Closes the battery bay at the tail of a toy quadcopter. It must open by hand, swing about 110°, and stay on the craft.

Datum: the hinge axis, which lies across the craft; x from its middle, y rearward, z up.
- Hinge: 2.4 mm wide notches in both side walls, out to x ±15.5, closed from above by the other shell.
- Doorway: 27 mm wide between the walls. The bay's floor ends at y -0.6, its top at z -18.4, its underside at z -19.9.
- Latch: the middle 18 mm of the floor is a springy tongue that runs on under the door. It has a catch window 6.6 mm wide, from y -0.8 to 0.9. A thumb presses it down.
- The 15.5 g cell ends at y -13.6, between z -18 and -10, and must not slide back onto its plugs. Plugs and leads fill the space behind it, except beyond x -9.4.
- 100,000 a year.

The spring is already in the floor's tongue, so the door can be one stiff ABS moulding with no flexing parts.

- Plate: 26.4 x 19.9 mm and 1.3 mm thick, with 0.3 mm to each wall. It shuts against the floor's edge on both sides of the tongue; a 19 mm notch clears the tongue itself.
- Pivots: 2.2 mm round and 30 mm over their ends, moulded on. They drop into the notches from above, so there is no hinge pin to fit.
- Barb: 6 mm wide. It rides over the tongue and drops 1.1 mm into the catch window.
- Ledge: 12 mm wide, standing out 2.5 mm, for a fingernail.
- Cell stop: a rib 1.3 mm thick at x -10.3, the one strip free of leads. It reaches forward to 0.5 mm from the cell, so the cell can't crush its plugs in a crash.

The part in FreeCAD (millimetres):

```python
"""Battery door. Here y counts from the middle of the craft and z from the seam between its shells: the hinge axis lies at y 33.2, z -2.4."""

import math
import FreeCAD as App
import Part
from FreeCAD import Vector

WALL = 1.0
DRAFT = 1.0
PLAY = 0.1
BELLY_W = 29
BELLY_H = -22.3
BAY_FRONT = -22.5
BAY_FLOOR_H = -20.3
BAY_TAPER = 0.5
HINGE_Y = 33.2
HINGE_H = -2.4
PIVOT_D = 2.2
DOOR_W, DOOR_T, GRIP_H, GRIP_SIZE, CELL_STOP_X, CELL_STOP_HS = 26.4, 1.3, -9, (12, 2.5), -10.3, (-14.9, -12.4)
TONGUE_W = 18
TONGUE_SLIT = 1
BARB_W = 6
BARB_T = 1.1
CELL_SIZE, CELL_PLAY = (25, 42, 8.5), 0.6


def tan(angle):
    return math.tan(math.radians(angle))


def fore_and_aft(xs, zs, root, tip, draft=DRAFT / 2):
    """A rib or opening along y, of the given section at its tip and wider toward its root."""
    (x0, x1), (z0, z1), grow = sorted(xs), sorted(zs), abs(tip - root) * tan(draft)
    (y0, g0), (y1, g1) = sorted([(root, grow), (tip, 0)])
    return Part.makeWedge(x0 - g0, y0, z0 - g0, z0 - g1, x0 - g1,
                          x1 + g0, y1, z1 + g0, z1 + g1, x1 + g1)


def about(middle, size):
    return middle - size / 2, middle + size / 2


def bay_floor(y):
    return BAY_FLOOR_H - (y - BAY_FRONT) * tan(BAY_TAPER)


def door_block(width, bottom, top, radius, rounded_h):
    """A block as thick as the door, with its two edges along y at height rounded_h rounded."""
    block = Part.makeBox(width, DOOR_T, top - bottom, Vector(-width / 2, inner, bottom))
    edges = [e for e in block.Edges
             if abs(e.CenterOfMass.y - inner - DOOR_T / 2) < 0.01 and abs(e.CenterOfMass.z - rounded_h) < 0.01]
    return block.makeFillet(radius, edges)


inner, tongue = HINGE_Y - WALL / 2, bay_floor(HINGE_Y)

# the plate shuts against the floor's edge, on both sides of the tongue
plate = door_block(DOOR_W, BELLY_H, HINGE_H, 1.5, BELLY_H)
notch_top = tongue + 2 * PLAY
plate = plate.cut(door_block(TONGUE_W + TONGUE_SLIT, BELLY_H - 1, notch_top, 0.8, notch_top))

pivot = Part.makeCylinder(PIVOT_D / 2, BELLY_W + 1, Vector(-(BELLY_W + 1) / 2, HINGE_Y, HINGE_H), Vector(1, 0, 0))

# the barb rides over the tongue's tab and drops into its catch
tip = tongue - BARB_T
points = [(inner, tongue + 1), (inner, tip + 0.4), (HINGE_Y - PLAY, tip), (inner + DOOR_T, tip), (inner + DOOR_T, tongue + 1)]
profile = Part.makePolygon([Vector(-BARB_W / 2, y, z) for y, z in points + points[:1]])
barb = Part.Face(profile).extrude(Vector(BARB_W, 0, 0))

# a ledge to lift it by, and the rib that keeps the cell forward
ledge = fore_and_aft(about(0, GRIP_SIZE[0]), about(GRIP_H, WALL), inner + DOOR_T, inner + DOOR_T + GRIP_SIZE[1], 2)
rib = fore_and_aft(about(CELL_STOP_X, DOOR_T), CELL_STOP_HS, inner, BAY_FRONT + CELL_SIZE[1] + CELL_PLAY)

result = plate.multiFuse([pivot, barb, ledge, rib]).removeSplitter()
Part.show(result)
```
